Closing the back of an actuator's belt case, this part also carries the fork by which the whole machine hangs, with 3,600 N of push or pull on the screw's axis. Taking that axis as datum, the case is 120 mm wide and runs from 62 below to 231 above. It has M10 threads at ±51 across and −53, 44 and 222 up, and 6 mm dowels at (−51, 70) and (51, 150) that stand out 6 mm. The fork's base is 65 × 38 mm, with M6 threads at ±22 across and ±12 up and a centring pilot of 20 mm, 2.5 long. Its screws can only be put in from the case's side, where the nearest turning part is 13 mm from the seam. Dust and splashes must stay out, for which the flat seams to the case and to the fork each get a film of non-setting sealant; 300 are needed yearly.

The pull at the centre decides the thickness. Half of 3,600 N acts 29 mm inside each row of case screws. Across the 84 mm of metal left between the two lower pairs, a 10 mm plate sees 1,800 × 29 / 1,400 mm³ = 37 MPa. That is low for 6061-T6, so a flat plate without ribs will do, milled inner face first because that face makes the seal.

The fork's M6 screws pass through from inside, and their 6 mm heads stay clear of the turning parts. Their 6.6 mm holes run right through the plate, so the sealant under the fork's base must close them all round. A 20 mm recess, 3 deep, takes the fork's pilot and keeps the pull on the axis. The dowel holes are 6.1 mm wide and 6.5 deep. They slip over the pins and stop short of the outer face, so they open no way for water.

The part in CadQuery (millimetres):

```python
"""Rear cover."""

import cadquery as cq

AXIS_Z = 62
LEAD_IN = 0.5
CLEAR = {5: 5.5, 6: 6.6, 8: 9, 10: 11}  # ISO 273 medium
DOWEL_SLIP_D, DOWEL_SLIP_L = 6.1, 6.5
CASE_W = 120
CASE_H = 293
COVER_T = 10
EDGE_X, EDGE_IN, WAIST_Y = 51, 9, 44
COVER_SCREWS = [(s * EDGE_X, y) for y in (EDGE_IN - AXIS_Z, WAIST_Y, CASE_H - AXIS_Z - EDGE_IN) for s in (-1, 1)]
COVER_DOWELS = [(-EDGE_X, 70), (EDGE_X, 150)]
BRACKET_PILOT_D = 20
BRACKET_RECESS = 3
BRACKET_SCREWS = [(s * 22, t * 12) for s in (-1, 1) for t in (-1, 1)]

result = (
    cq.Workplane("XY", origin=(0, -AXIS_Z, -COVER_T))
    .box(CASE_W, CASE_H, COVER_T, centered=(True, False, False))
    .faces(">Z")
    .workplane(origin=(0, 0, 0))
    .pushPoints(COVER_SCREWS)
    .hole(CLEAR[10])
    .pushPoints(BRACKET_SCREWS)
    .hole(CLEAR[6])
    .pushPoints(COVER_DOWELS)
    .hole(DOWEL_SLIP_D, DOWEL_SLIP_L)
    .faces("<Z")
    .workplane(origin=(0, 0, -COVER_T))
    .hole(BRACKET_PILOT_D, BRACKET_RECESS)
    .faces("<Z")
    .edges("%CIRCLE")
    .edges(cq.selectors.RadiusNthSelector(-1))
    .chamfer(LEAD_IN)
)
```
